When our thruster runs astern, 50 N pulls its shaft toward the tail. This part stops it, by running against the flange of a polymer bush at up to 3,700 rpm, wetted by sea water.

Datum: the running face. The bush's flange is 9.5 mm across with a 4 mm bore. The shaft is 3.95 mm in diameter and ends 8.55 mm from the datum; its last 7 mm have a flat 1.6 mm from the axis. The fitter slides the part on, sets the end float with a feeler gauge and locks it there with a hand tool. A fixed rim surrounds the shaft up to 2.55 mm from the datum, so the tool must come in above that. A cable sleeve passes 7.7 mm from the axis. Allow for 3,000 pieces yearly.

Stainless 316, turned from bar, gives a smooth face that won't rust against the bush. The 4 mm bore slides on the shaft for setting the float.

The outside is 11.5 mm. The running face inside its chamfers is 10.9 mm, so it covers the whole 9.5 mm flange, and 50 N gives about 0.9 MPa. The same diameter hides the M3 x 4 set screw that locks it: from the flat at 1.6 mm, its 4 mm length ends at 5.6 mm, just inside the 5.75 mm radius, and clear of the cable sleeve.

The collar is 8 mm long with the M3 thread at mid-length, 4 mm from the face, so a key passes above the fixed rim. Tightened to 0.5 N m, the screw presses with about 0.5 / (0.2 × 0.003) = 830 N. At a friction of 0.15 on its tip and on the opposite wall, that holds some 250 N.

The model, in CadQuery:

```python
"""Collar."""

import cadquery as cq

LEAD_IN = 0.3
SHAFT_D = 4
COLLAR_D, COLLAR_L = 11.5, 8  # its screw stands clear of the fixed rim round the shaft, where a key reaches it
SET_SCREW = (3, 4)


def make_collar():
    """Runs on the nose-side bush's flange under the thrust astern."""
    collar = (
        cq.Workplane("XY")
        .circle(COLLAR_D / 2)
        .circle(SHAFT_D / 2)
        .extrude(COLLAR_L)
        .edges("%CIRCLE")
        .chamfer(LEAD_IN)
    )
    screw_hole = (
        cq.Workplane("YZ", origin=(0, 0, COLLAR_L / 2))
        .circle(SET_SCREW[0] / 2)
        .extrude(COLLAR_D)
    )
    return collar.cut(screw_hole)


result = make_collar()
```
